- Fixed pulley for two steel bands in a vacuum robot's arm; it also houses their tensioner and meets the arm's stop. 200 a year.
- Datum: shoulder axis; heights z from the arm's lower face; 0° toward the elbow.
- Hub below: face z 7, pilot Ø123.94 from z 4.5; M3 threads on Ø113 at 30° and every 60°; Ø3 dowel on Ø113 at 0°, up to z 10.
- Bands: 10 wide, on Ø130, centred at z 10.5 and 21.5, ending at 180°; up to 700 N.
- Lower band's pin: Ø5 foot, pressed in 4.3 deep.
- Upper band's pin: Ø6, on a slider 7.9 wide, z 15.5 to 28.5, centred 56 from the axis; moves 2.5 and 1.5 mm.
- Wedge: pulled down by an M3 12.5 mm beside that pin, on the side from which the upper band comes (+y); the slider's 2.5 mm is away from it.
- Stop block on the arm: 32 wide, underside z 29, over a leaf at z 27.5; contact at ±80°, 35 N m.
- Keep clear: inside Ø90, above z 33.

One piece of 6061-T6 does three jobs, so I turn it first and mill the rest. Track and pilot bore come from one chucking, which keeps the bands' ratio true through the turn.

The Ø130 track runs from z 4.8 to 32.5, and the bore is Ø98. A 5 mm flange sits on the hub, with six screw holes and a close dowel hole. Above it the rim is thinned to 5 mm to save mass, except round 180°, where solid metal holds the tensioner.

There an 8 mm guide is milled from above, with its floor at z 15.5, level with the lower band's upper edge. A 10 mm window gives the slider's 6 mm pin its 4 mm of travel. The wedge's screw has its thread in the floor. The fixed pin's hole has a flat floor, which sets the pin's height.

The stop notch goes down to z 27, so the leaf clears it by 0.5 mm. Its sides lie parallel to the block's at ±80°, so they meet flat.

The model, in CadQuery:

```python
"""Shoulder pulley."""

import math
import cadquery as cq

EDGE = 0.3
SLIP = 0.02  # the dowel's hole is this much over the dowel
M3 = 3
CLEAR = {M3: 3.4}
DOWEL_D = 3
DOWEL_SLIP = DOWEL_D + SLIP
REAM_PAST = 0.5
HUB_BACK = 7
HUB_PILOT_D = 124
SWING = 80
LOW_BAND_Z = 10.5
BIG_TRACK_R = 65
PIN_FOOT_D = 5
PIN_DEPTH = 4.3
PIN_DRILL, PIN_PRESS = 4.8, PIN_FOOT_D - 0.03  # a ground pin in a reamed hole
PULLEY_Z, PULLEY_TOP, PULLEY_ID, PULLEY_RIM, PULLEY_FLANGE_Z = 4.8, 32.5, 98, 5, 12
PULLEY_BC, PULLEY_SCREWS, PULLEY_SCREW_ANGLE = 113, 6, 30
HOLLOW_W, HOLLOW_ARC = 14, 298  # the rim is thinned over this arc; the rest houses the tensioner
STOP_W = 32
STOP_NOTCH_Z = 27
GUIDE_R = 56
GUIDE_W = 8
GUIDE_Z = 15.5
TAKE_UP, LET_OFF = 2.5, 1.5  # room for the slider each way; the wedge drives it 2.3, of which the bands' stretch and play take 0.6
WEDGE_AT = 12.5
SLIDER_TAIL = 7.5
GUIDE_BACK = SLIDER_TAIL + TAKE_UP
SLIDER_BORE = 6
WINDOW_W, WINDOW_Y = SLIDER_BORE + TAKE_UP + LET_OFF, (LET_OFF - TAKE_UP) / 2


def polar(r, angle):
    return r * math.cos(math.radians(angle)), r * math.sin(math.radians(angle))


def circle_of(bc, count, start=0):
    """The centres of a bolt circle."""
    return [polar(bc / 2, start + 360 * k / count) for k in range(count)]


PULLEY_HOLES = circle_of(PULLEY_BC, PULLEY_SCREWS, PULLEY_SCREW_ANGLE)
PULLEY_DOWEL = (PULLEY_BC / 2, 0)
TENSION_SCREW = (-GUIDE_R, WEDGE_AT)


def stop_notch():
    """The gap in the shoulder pulley's rim in which the stop block travels."""
    reach = 2 * BIG_TRACK_R
    return (
        cq.Workplane("XY", origin=(0, 0, STOP_NOTCH_Z))
        .polyline([(0, 0), polar(reach, -SWING), (reach, 0), polar(reach, SWING)])
        .close()
        .offset2D(STOP_W / 2, "intersection")
        .extrude(PULLEY_TOP)
    )


def anchor_hole():
    """A reamed hole with a lead-in and a flat floor, from the track inward."""
    reamed, mouth = PIN_DEPTH - REAM_PAST, PIN_PRESS + 2 * EDGE
    return (
        cq.Workplane("XY", origin=(-BIG_TRACK_R, 0, LOW_BAND_Z))
        .polyline([
            (0, 0), (0, mouth / 2), (EDGE, PIN_PRESS / 2), (reamed, PIN_PRESS / 2),
            (reamed, PIN_DRILL / 2), (PIN_DEPTH, PIN_DRILL / 2), (PIN_DEPTH, 0),
        ])
        .close()
        .revolve(360, (0, 0, 0), (1, 0, 0))
    )


SHOULDER_PULLEY_SECTION = [
    (PULLEY_ID / 2, HUB_BACK), (HUB_PILOT_D / 2, HUB_BACK), (HUB_PILOT_D / 2, PULLEY_Z),
    (BIG_TRACK_R, PULLEY_Z), (BIG_TRACK_R, PULLEY_TOP), (PULLEY_ID / 2, PULLEY_TOP),
]


def pulley_hollow():
    """A curved slot with round ends."""
    outer = BIG_TRACK_R - PULLEY_RIM
    inner, middle = outer - HOLLOW_W, outer - HOLLOW_W / 2
    end = HOLLOW_ARC / 2
    tip_r = math.hypot(middle, HOLLOW_W / 2)
    tip = end + math.degrees(math.atan2(HOLLOW_W / 2, middle))
    return (
        cq.Workplane("XY", origin=(0, 0, PULLEY_FLANGE_Z))
        .moveTo(*polar(outer, -end))
        .threePointArc((outer, 0), polar(outer, end))
        .threePointArc(polar(tip_r, tip), polar(inner, end))
        .threePointArc((inner, 0), polar(inner, -end))
        .threePointArc(polar(tip_r, -tip), polar(outer, -end))
        .close()
        .extrude(PULLEY_TOP)
    )


pulley = (
    cq.Workplane("XZ")
    .polyline(SHOULDER_PULLEY_SECTION)
    .close()
    .revolve(360, (0, 0, 0), (0, 1, 0))
    .faces("<Z").edges().chamfer(EDGE)
    .faces(">Z").edges(cq.selectors.RadiusNthSelector(-1)).chamfer(EDGE)
    .cut(pulley_hollow())
    .cut(stop_notch())
)

# Guide for slider and wedge, and the window for the slider's pin
guide = (
    cq.Workplane("XY", origin=(-GUIDE_R, (WEDGE_AT - GUIDE_BACK) / 2, GUIDE_Z))
    .slot2D(WEDGE_AT + GUIDE_BACK + GUIDE_W, GUIDE_W, 90)
    .extrude(PULLEY_TOP)
)
window = (
    cq.Workplane("XY", origin=(-GUIDE_R - BIG_TRACK_R / 2, WINDOW_Y, GUIDE_Z))
    .rect(BIG_TRACK_R, WINDOW_W)
    .extrude(PULLEY_TOP)
)
pulley = pulley.cut(guide).cut(window)

tension_hole = cq.Workplane("XY").pushPoints([TENSION_SCREW]).circle(M3 / 2).extrude(GUIDE_Z)
screw_holes = cq.Workplane("XY").pushPoints(PULLEY_HOLES).circle(CLEAR[M3] / 2).extrude(PULLEY_FLANGE_Z)
dowel_hole = cq.Workplane("XY").pushPoints([PULLEY_DOWEL]).circle(DOWEL_SLIP / 2).extrude(PULLEY_FLANGE_Z)
pulley = pulley.cut(tension_hole).cut(screw_holes).cut(dowel_hole).cut(anchor_hole())

result = pulley
```
